On each flank of a low robot a metal skirt and a plastic shell overlap. A small bracket has to hold both to the base plate with one screw from outside.

- Datum: the skirt's inner face, and the floor.
- Base plate: top 30 mm up, with an M5 thread 19 mm inside the datum face.
- Skirt: 2 mm sheet, ends 61 mm up.
- Shell: 4 mm wall, hanging just inside the skirt, its lower edge 50 mm up. There its inner face is 4.2 mm from the datum face; above, the wall leans in by 1.5 degrees.
- Screw: M4 × 12 with a button head, 56 mm up, through skirt and shell.
- Load: only the weight of the covers and knocks in use.
- Service: the bracket must come off with a key from above.
- Needed: 2,000 a year.

The bracket is an L with a step, and all its shape lies in one profile. I laser-cut that profile from 12 mm S355 and then drill and tap it from the edges in a jig. A bent sheet would need a weld nut, and a joggle for the step.

The lower part backs the skirt up to 49.5 mm. Above that the face steps back by 4.6 mm, so the shell's edge hangs in front of it with 0.4 mm to spare, and clears the step by 0.5 mm. The shell leans in by 0.34 mm from its edge to the bracket's top, 63 mm up, so only 0.06 mm is left there. A slightly thick wall will touch at that height; the shell then has 0.2 mm to give toward the skirt.

Behind the shell 7.4 mm of steel remains for the M4 thread. The screw reaches 5.4 mm into it.

The foot is 7 mm thick and 26 mm long, with a 5.5 mm hole over the base plate's thread. The upright is 12 mm deep, which leaves the screw head free for a key from above.

The part in build123d (millimetres):

```python
"""Skirt lug. x = 0 is the skirt's inner face, with x pointing out; y is the height above the floor. The shell's edge hangs over its step."""

from build123d import *

HANGING = (Align.CENTER, Align.CENTER, Align.MAX)
CLEAR = {3: 3.4, 4: 4.5, 5: 5.5, 6: 6.6, 8: 9}  # clearance holes
SKIRT_T = 2
SHELL_SCREW_Z = 56
LUG_T, LUG_DEPTH, LUG_TOP, LUG_FOOT, LUG_BOLT = 12, 12, 63, 7, 19
SHELL_IN = 2.2
SHELL_Z = 50
SHELL_T = 4
BASE_Z, BASE_T = 25, 5
FLOOR = BASE_Z + BASE_T


def drill(points, z, d, depth, plane=Plane.XY):
    """Cuts holes down from height z in the open part."""
    with Locations(*[plane * Pos(x, y, z) for x, y in points]):
        Cylinder(d / 2, depth, align=HANGING, mode=Mode.SUBTRACT)


step, toe = SKIRT_T - SHELL_IN - SHELL_T - 0.4, -LUG_BOLT - 7
with BuildPart() as p:
    with BuildSketch():
        Polygon((toe, FLOOR), (0, FLOOR), (0, SHELL_Z - 0.5), (step, SHELL_Z - 0.5), (step, LUG_TOP), (-LUG_DEPTH, LUG_TOP), (-LUG_DEPTH, FLOOR + LUG_FOOT), (toe, FLOOR + LUG_FOOT), align=None)
    extrude(amount=LUG_T)
    drill([(SHELL_SCREW_Z, LUG_T / 2)], 0, 4, LUG_DEPTH, Plane.YZ)
    drill([(-LUG_BOLT, LUG_T / 2)], -FLOOR, CLEAR[5], LUG_FOOT, Plane.XZ)

result = p.part
```
